- The ring that closes the magnetic circuit behind the magnets of an outer-rotor motor. Depths run rearward from the joint's mounting face.
- Hub: 37.96 mm spigot from a shoulder at 22.7 to 25.4; the ring is bonded on it.
- 22 magnets are bonded inside, outer radius 18.975 mm, depth 24.2 to 29.2.
- Each pole sends about 14 µWb into the ring; half returns on either side.
- It turns at up to 3,492 rpm inside a fixed 42 mm bore. A fixed rim begins at 29.8.
- Damp air is possible.
- 1,500 a year.

This ring is first a path for flux and only then a structure. Mild steel carries flux well and costs little. The field does not alternate in a part that turns with its magnets, so the ring needs no laminations.

The bore is 38 mm, which leaves a thin glue gap to both hub and magnets. A 1 mm wall over 6.7 mm of length gives 6.7 mm² of section. Half a pole's flux, 7 µWb, then makes about 1.0 T, well below saturation. A thicker wall would add turning mass and use up the running gap, which is 1 mm at 40 mm outside.

The ring starts on the hub's shoulder and ends at 29.4, just past the magnets and 0.4 mm short of the fixed rim. It is turned from tube with all edges broken, then zinc plated against rust.

CAD program (build123d, mm):

```python
"""Rotor yoke."""

import math
from build123d import *

EDGE = 0.2
YOKE_D, YOKE_BORE, YOKE_AT, YOKE_BACK = 40, 38, 22.7, 29.4


def chamfered(corners):
    """The points of an outline of (diameter, z) or (diameter, z, chamfer)."""
    points = []
    for k, (d, z, *size) in enumerate(corners):
        if not size:
            points.append((d, z))
            continue
        for other in (corners[k - 1], corners[(k + 1) % len(corners)]):
            share = size[0] / math.hypot((other[0] - d) / 2, other[1] - z)
            points.append((d + (other[0] - d) * share, z + (other[1] - z) * share))
    return points


def half_section(corners):
    """The sketch that is revolved into a round piece."""
    with BuildSketch(Plane.XZ) as sketch:
        with BuildLine():
            Polyline([(d / 2, z) for d, z in chamfered(corners)], close=True)
        make_face()
    return sketch.sketch


YOKE = [(YOKE_BORE, YOKE_AT, EDGE), (YOKE_D, YOKE_AT, EDGE), (YOKE_D, YOKE_BACK, EDGE), (YOKE_BORE, YOKE_BACK, EDGE)]

with BuildPart() as yoke:
    revolve(half_section(YOKE), Axis.Z)

result = yoke.part
```
